Design the rear cover of a robot joint. It protects a drive board and brake, and people may bump into it.

Heights are along the joint's axis, from the centre line of the arm's side branch:
- It rests on a rubber seal whose upper edge is a slanted curve: 81.6 mm high beside the branch, 61 mm halfway round, 43.5 mm opposite. These are its heights under the fitted cover; free, it stands 1.2, 2.1 and 2.7 mm higher.
- Its skin continues the housing's crowned barrel: radius 72.5 mm at height 81.6, 74.2 at 61, 75.4 at 43.5.
- Four posts with M4 threads end at height 85 mm, at radius 64.5 mm, at 45°, 135°, 225° and 315° from the branch.
- Parts inside stay below height 60 mm, apart from the posts.
- Screw heads, 7 mm across and 4 mm high, must not stand out.
- It comes off for service. IP54, indoors.
- 2,000 a year.

At 2,000 a year a mould pays, and PC-ABS takes knocks without shattering. The wall is 2.5 mm, thinned to about 1.6 mm at the sides of the screw pockets.

The crowned skin helps the mould. Its radius falls from 75.4 mm at the low edge to 71 mm at the top, which gives at least 3° of draft without any added taper.

The posts settle the height. A 2.5 mm seat on each puts the screw head at 87.5 mm, and the top at 97 mm leaves the 4 mm head well below the surface. Each head sits in a pocket open to the top and the side, so the mould needs no slide and a key gets in straight from behind. The pocket floors have 1.2 mm radii.

The rim follows the seal's slanted curve, and the four screws draw it down evenly. A 6 mm radius rounds the top edge for anyone who bumps into it. The screw pockets cut through that edge and would leave sharp edges of their own, so a 0.5 mm radius runs round the mouth of each. The top has a shallow dish.

The model, in CadQuery:

```python
"""Shoulder cap."""

import cadquery as cq
from math import cos, radians, sin, sqrt

CLEAR = {2.5: 2.9, 3: 3.4, 4: 4.5, 5: 5.5, 6: 6.6, 8: 9, 10: 11}
CAP_HEAD = {3: (5.5, 2.5), 4: (7, 3), 5: (8.5, 4), 6: (10, 5), 8: (13, 6), 10: (16, 8)}  # ISO 4762: head, key
RUN_GAP = 0.5  # between a housing and its output flange
CAP_WALL = 2.5
CAP_FILLET = 1.2
CAP_ROUND = 0.5  # round the mouths of the screw pockets, for anyone who bumps into them
CAP_DISH = 0.8

# z runs from the output to the cap, 0 on the branch's axis; the branch points to +x
SEAM_R, SEAM_RIM, SEAM_BAND = 75, 7, 12
OUT, BELLY, TOP, TOP_R, EDGE = 99, 77, 97, 71, 6
RIM, CAP_RIM = (80, 48, 24), (83, 61, 43)
SPLINE_Z, GEAR_L, PLATE_T, FLANGE_T, LEDGE_T = -73, 42, 4, 4.5, 12.5
PILLAR, PILLAR_M, PILLAR_R, PILLARS = 95, 4, 64.5, (45, 135, 225, 315)

FRONT = -OUT + SEAM_RIM + SEAM_BAND + RUN_GAP  # the housing's mouth
LEDGE_BACK = SPLINE_Z + GEAR_L + PLATE_T + FLANGE_T + LEDGE_T
CAP_SEAT = LEDGE_BACK + PILLAR + CAP_WALL
FORE, AFT = sqrt(BELLY - SEAM_R), sqrt(BELLY - TOP_R)
BELLY_Z = FRONT + (TOP - FRONT) * FORE / (FORE + AFT)
BOW = (BELLY - SEAM_R) / (BELLY_Z - FRONT) ** 2


def turned(points):
    return cq.Workplane("XZ").polyline(points).close().revolve(360, (0, 0, 0), (0, 1, 0))


def polar(r, angle):
    return (r * cos(radians(angle)), r * sin(radians(angle)))


def skin_r(z):
    return BELLY - BOW * (z - BELLY_Z) ** 2


def barrel(z0, z1, inset=0):
    """The crowned body that housing, cap seal and cap share."""
    start, middle, end = [(skin_r(z) - inset, z) for z in (z0, (z0 + z1) / 2, z1)]
    return (
        cq.Workplane("XZ")
        .moveTo(*start)
        .threePointArc(middle, end)
        .lineTo(0, z1)
        .lineTo(0, z0)
        .close()
        .revolve(360, (0, 0, 0), (0, 1, 0))
        .rotate((0, 0, 0), (0, 0, 1), 180)
    )


def above(heights):
    """All that lies behind a slanted cut. Its outer heights are set just outside the skin: at the skin it lies 1.4 mm lower beside the branch, and 0.5 mm higher opposite."""
    near, middle, far = heights
    reach, sky = BELLY + 12, TOP + 60
    return (
        cq.Workplane("XZ")
        .moveTo(BELLY, near)
        .threePointArc((0, middle), (-BELLY - 1, far))
        .lineTo(-reach, far)
        .lineTo(-reach, sky)
        .lineTo(reach, sky)
        .lineTo(reach, near)
        .close()
        .extrude(reach, both=True)
    )


def cap_pocket(inset=0):
    """The notch round one screw's head, open to the top and the side."""
    width = CAP_HEAD[PILLAR_M][0] + 2 * CAP_FILLET + 0.2 + 1.2 * inset
    return (
        cq.Workplane("XY", origin=(0, 0, CAP_SEAT - inset))
        .center(PILLAR_R + 10, 0)
        .slot2D(20 + width, width)
        .extrude(20, taper=-2)
        .faces("<Z")
        .edges()
        .fillet(CAP_FILLET + inset / 2)
    )


def cap_body(inset=0):
    """The cap as a full body with its dish and screw pockets; with an inset, the room in it."""
    top, dish = TOP - inset, 0.72 * TOP_R + inset / 2
    body = barrel(RIM[2] - 5 - inset, top, inset).faces(">Z").edges().fillet(EDGE - inset)
    skin = body.val().Shells()[0]
    pocket = cap_pocket(inset)
    pockets = cq.Compound.makeCompound([pocket.rotate((0, 0, 0), (0, 0, 1), a).val() for a in PILLARS])

    def at_mouth(edge):
        """Whether an edge lies both on the skin and on a pocket."""
        middle = cq.Vertex.makeVertex(*edge.positionAt(0.5).toTuple())
        return skin.distance(middle) < 0.01 and pockets.distance(middle) < 0.01

    body = body.cut(pockets).edges().filter(at_mouth).fillet(CAP_FILLET if inset else CAP_ROUND)
    return body.cut(turned([(0, top - CAP_DISH), (dish - 3, top - CAP_DISH), (dish + 3, top + CAP_DISH), (0, top + CAP_DISH)]))


screw_holes = (
    cq.Workplane("XY", origin=(0, 0, CAP_SEAT))
    .pushPoints([polar(PILLAR_R, a) for a in PILLARS])
    .circle(CLEAR[PILLAR_M] / 2)
    .extrude(-CAP_WALL)
)

result = cap_body().cut(cap_body(CAP_WALL)).intersect(above(CAP_RIM)).cut(screw_holes)
```
